Water crosses a robot's hose arm in a pipe inside a square aluminium tube. The tube alone must carry the hose's pull; the pipe may not fix the distance between the end pieces.

- End pieces: each has a reamed socket, 14 mm bore and 16 mm deep, with a drill point beyond and a lead-in at the mouth. The mouths face each other, 573 mm apart.
- Each joint is sealed by an O-ring of 11.5 × 1.5 mm.
- Waterways in the end pieces are 8 to 9 mm.
- The square tube is 31 mm inside.
- Flow 5.6 l/min, pressure up to 8 bar.
- The arm may be 60 K hotter or colder than when it was built.
- 150 a year, assembled by pushing the pieces together.

The pipe must seal at both ends and still float, so it has no threads. It is 304 stainless tube, 14 mm outside and 9 mm inside, cut to 604 mm. Each end enters its socket by 15.5 mm and can move a further 0.8 mm before it meets the drill point. Over 60 K, aluminium and stainless differ by only about 0.2 mm on this length.

The ends are turned to 13.92 mm over 18 mm, so they slide into the reamed sockets. An O-ring groove, 11.7 mm in diameter and 2.1 mm wide, lies 5 mm from each end, well past the lead-in. The ring sits in a gap of (14 - 11.7) / 2 = 1.15 mm, which squeezes it by 23%. The wall under the groove is still 1.35 mm, ample for 8 bar.

At 5.6 l/min the water moves at about 1.5 m/s in the 9 mm bore.

CAD program (CadQuery, mm):

```python
"""Arm pipe."""

import cadquery as cq

LEAD_IN = 0.5
HUB_LUG = 135
ARM_TIP = 760
PIPE_D, PIPE_BORE, PIPE_ENTRY, PIPE_SOCKET = 14, 9, 15.5, 16
PIPE_SEAL_AT = 5
ARM_PLUG_L = 52
PIPE_L = ARM_TIP - ARM_PLUG_L - HUB_LUG + 2 * PIPE_ENTRY
PIPE_SPIGOT = (PIPE_D - 0.08, PIPE_SOCKET + 2)
PIPE_GROOVES = [(11.7, z, 2.1) for z in (PIPE_SEAL_AT, PIPE_L - PIPE_SEAL_AT)]

# full-diameter length between the two spigots
middle_part = (
    cq.Workplane("XY", origin=(0, 0, PIPE_SPIGOT[1]))
    .circle(PIPE_D / 2)
    .extrude(PIPE_L - 2 * PIPE_SPIGOT[1])
)

pipe = (
    cq.Workplane("XY")
    .circle(PIPE_SPIGOT[0] / 2)
    .extrude(PIPE_L)
    .faces("<Z or >Z")
    .chamfer(LEAD_IN)
    .union(middle_part)
    .faces(">Z")
    .workplane()
    .hole(PIPE_BORE)
)

# seal grooves
for d, middle, width in PIPE_GROOVES:
    groove = (
        cq.Workplane("XY", origin=(0, 0, middle - width / 2))
        .circle(PIPE_D)
        .circle(d / 2)
        .extrude(width)
    )
    pipe = pipe.cut(groove)

result = pipe
```
